We need the support that holds the outer sheet cover off a machine's rail beam. Measure u outward from the beam's centre line and z from the floor.

The beam's side is at u = 150, from z = 55 to 455. Below, a foot plate has its top at z = 115; its M24 stud stands at u = 197, reaches z = 121 and must be free to rise another 25 mm during levelling. The cover's inner face is at u = 212 and the underside of its top at z = 623.5. It takes two M5 screws in your part's mid-plane: one downward at u = 195, one inward at z = 212. A folded strip of the cover fills the space up to u = 171.5 above z = 573, and a gantry passes inside u = 168 above z = 525.

A cable chain hung from the top screw adds about 100 N at u = 325. We build 840 a year.

The part has to reach from the beam's side up and around a moving gantry, and offer two threads to the cover. One flat plate does both. It is laser-cut from 10 mm S235 and welded upright to the beam, standing on the foot plate.

The thickness comes from the M5 threads, which go into the plate's edges 17 mm deep and keep 2.5 mm of steel on each side.

Above the beam the inner edge slants out to u = 172, clear of the cover's strip by 0.5 mm, and leaves an upright 40 mm wide. The chain's 100 N acts 133 mm from its middle: 13,300 / (10 x 40² / 6) = 5 MPa.

At the bottom the plate is only 26 mm wide, then slopes outward above the stud. The stud is 9 mm away sideways and can rise about 39 mm.

The part in build123d (millimetres):

```python
"""Outer stay."""

from build123d import *

PITCH = {3: 0.5, 4: 0.7, 5: 0.8, 6: 1, 8: 1.25, 10: 1.5, 12: 1.75, 16: 2, 24: 3}
TUBE_W = 300
TUBE_H = 400
TUBE_Z = 55
TUBE_TOP = TUBE_Z + TUBE_H
FOOT_PLATE_Z = (95, 115)
STAY_T = 10  # upright gussets that carry the covers
COVER_T = 1.5
OUTER_U, OUTER_Z, OUTER_SCREW_U = (172, 212), (195, 625), 195  # edge of the stay and inside of the face
LOW_SCREW_Z = 212
DOWN = (0, 0, -1)
LEFT = (-1, 0, 0)
ON = (Align.CENTER, Align.CENTER, Align.MIN)
CUT = Mode.SUBTRACT


def at_y(y):
    """Sketch plane (x, z) that faces the front."""
    return Plane.XZ.offset(-y)


def outline(*points):
    """A closed sketch through the points; a third number rounds that corner."""
    with BuildSketch() as shape:
        with BuildLine():
            Polyline(*[p[:2] for p in points], close=True)
        make_face()
        for p in points:
            if len(p) > 2:
                fillet(shape.vertices().sort_by_distance((p[0], p[1], 0))[0], p[2])
    return shape.sketch


def rounds(points, way, d, length, mode=Mode.ADD):
    """Cylinders that start at the points and run along way."""
    with Locations(*[Plane(p, z_dir=way) for p in points]):
        Cylinder(d / 2, length, align=ON, mode=mode)


def holes(points, way, d, depth):
    rounds(points, way, d, depth, CUT)


def tapped(points, way, m, depth):
    """Blind threads, with the tap drill three pitches deeper."""
    holes(points, way, m, depth)
    holes(points, way, round(m - PITCH[m] + 0.001, 1), depth + 3 * PITCH[m])


flange = OUTER_U
top = OUTER_Z[1] - COVER_T
screw = OUTER_SCREW_U

root, foot, edge = TUBE_W / 2, FOOT_PLATE_Z[1], flange[1]
with BuildPart() as stay:
    extrude(at_y(0) * outline((root, foot), (root + 26, foot), (root + 26, foot + 35), (edge, foot + 75), (edge, top, 4), (flange[0], top, 3), (flange[0], TUBE_TOP + 40), (root, TUBE_TOP)), amount=STAY_T / 2, both=True)
    tapped([(screw, 0, top)], DOWN, 5, 17)
    tapped([(edge, 0, LOW_SCREW_Z)], LEFT, 5, 17)

result = stay.part
```
